A tension spring that trips a turbine's safety lever needs something to hook onto, and 40 such anchorages are needed a year. It stands on the face of a 15 mm thick steel lever, 64 mm from the pivot; the spring's centre line runs 20.5 mm off that face, its wire is 3.2 mm thick and its hook 21.6 mm wide inside. The pull is 250 N for months on end, falling to 170 N as the lever swings 22.5° and the hook turns on its seat, and behind the lever only 3.5 mm is free.

The spring pulls sideways on a short cantilever, so the root decides. The post is turned from C45 and zinc-plated against the damp. A hexagon bar 13 mm across flats gives the spanner head without milling.

An M8 shank 14 mm long, 11.5 mm of it threaded, screws into the lever and ends inside its 15 mm, so nothing sticks out behind. A 12.5 mm shoulder seats on the lever's face. Even if the 6.2 mm undercut behind it took all the bending, the stress would be 250 × 23 / 23.4 = 246 MPa, below the steel's yield. The tightened shoulder takes part of that.

The hook rides on a 10 mm neck, 5.2 mm long and centred on the spring's line, so the 3.2 mm wire can turn freely. Shoulder and head stand proud on either side and keep it there. The head is 15 mm over its corners, so the 21.6 mm hook slips over it at assembly.

The part in FreeCAD (millimetres):

```python
"""Lever post."""

import math

import FreeCAD as App
import Part
from FreeCAD import Vector

HEXAGON = {5: (8, 3.5), 6: (10, 4), 8: (13, 5.3), 10: (16, 6.4), 12: (18, 7.5), 16: (24, 10), 20: (30, 12.5)}  # across flats, head height
END_PLAY = 0.5
TRIP_T = 265
LEVER_THICK = 15
PIN_FLANGE_T = 1
PIN_COLLAR_T = 2
LEVER_T = TRIP_T - PIN_COLLAR_T - END_PLAY - PIN_FLANGE_T
LEVER_FACE_T = LEVER_T - LEVER_THICK
SPRING_WIRE = 3.2
SPRING_T = 226
SPRING_POST_D = 10
POST_HEAD_T = 5
LEVER_POST = (LEVER_FACE_T - SPRING_T, LEVER_THICK - 1)


def stepped(start, *steps, lead=1):
    """Half section of a shaft from its diameters and the z at which each ends, with a lead-in on every step."""
    points, sizes = [Vector(0, 0, start)], [0, *(d for d, _ in steps), 0]
    for k, (d, end) in enumerate(steps):
        r = d / 2
        if d > sizes[k]:
            c = min(lead, (d - sizes[k]) / 5)
            points += [Vector(r - c, 0, start), Vector(r, 0, start + c)]
        else:
            points.append(Vector(r, 0, start))
        if d > sizes[k + 2]:
            c = min(lead, (d - sizes[k + 2]) / 5)
            points += [Vector(r, 0, end - c), Vector(r - c, 0, end)]
        else:
            points.append(Vector(r, 0, end))
        start = end
    points.append(Vector(0, 0, start))
    return Part.Face(Part.makePolygon(points + points[:1]))


def spring_post(reach, thread):
    top = reach + SPRING_WIRE / 2 + 1
    section = stepped(-thread, (8, -2.5), (6.2, 0), (SPRING_POST_D + 2.5, top - SPRING_WIRE - 2), (SPRING_POST_D, top + 1), lead=0.5)
    post = section.revolve(Vector(0, 0, 0), Vector(0, 0, 1), 360)
    # the head keeps the hook on
    radius = HEXAGON[8][0] / 2 / math.cos(math.pi / 6)
    corners = [Vector(radius * math.cos(k * math.pi / 3), radius * math.sin(k * math.pi / 3), top) for k in range(6)]
    head = Part.Face(Part.makePolygon(corners + corners[:1])).extrude(Vector(0, 0, POST_HEAD_T))
    return post.fuse(head).removeSplitter()


result = spring_post(*LEVER_POST)
Part.show(result)
```
